The cooling jacket of a cast-iron pump has a window in its underside, closed by a flat steel plate 10 mm thick. Please design the seal between them.

Both faces are 416 × 150, flat and machined. The window in the casting is 368 × 102. Twelve M8 screws hold the plate: six along each long side, in rows ±63 from the centre line, at ±39.2, ±117.6 and ±196 along it. The closed joint should be 1.5 mm thick.

Inside is cooling water at up to 3 bar. It enters at no more than 30 °C, and the iron may reach 80 °C. No oil gets to this joint. The plate comes off now and then to clear out silt. 500 a year.

Water at 3 bar pushes on the 368 × 102 window with 0.3 × 368 × 102 = 11.3 kN, or about 0.9 kN for each screw. The seal must follow the plate as it gives a little between them, so it is soft sheet and not hard fibre.

EPDM suits warm water, and there is no oil here to attack it. The sheet is 2 mm thick and is squeezed by a quarter to reach the 1.5 mm joint.

The gasket is a flat frame 24 mm wide that leaves the whole window open. Its twelve 9 mm holes lie in the middle of the frame, with 7.5 mm of rubber between each hole and the water. As one frame it has no joint that could leak, and a die cuts outline and holes in one stroke.

The model, in OpenSCAD:

```openscad
// Bottom gasket.

$fn = 96;

jacket_rim = 24;
gasket_t = 1.5;
gasket_squeeze = 0.5;  // soft sheet of 2
bottom_l = 416;
bottom_w = 150;
clearance_8 = 9;

// Screw places along both long edges of a jacket plate.
function two_rows(length, width, count) =
    [for (k = [0 : count - 1], s = [-1, 1])
        [(k / (count - 1) - 0.5) * (length - jacket_rim), s * (width - jacket_rim) / 2]];

bottom_screws = two_rows(bottom_l, bottom_w, 6);
thickness = gasket_t + gasket_squeeze;
corner = 8;
inner_corner = 10;
hole_d = clearance_8;

module rounded_rectangle(length, width, r) {
    offset(r = r)
        square([length - 2 * r, width - 2 * r], center = true);
}

linear_extrude(height = thickness)
    difference() {
        rounded_rectangle(bottom_l, bottom_w, corner);
        rounded_rectangle(bottom_l - 2 * jacket_rim, bottom_w - 2 * jacket_rim, inner_corner);
        for (p = bottom_screws)
            translate(p)
                circle(d = hole_d);
    }
```
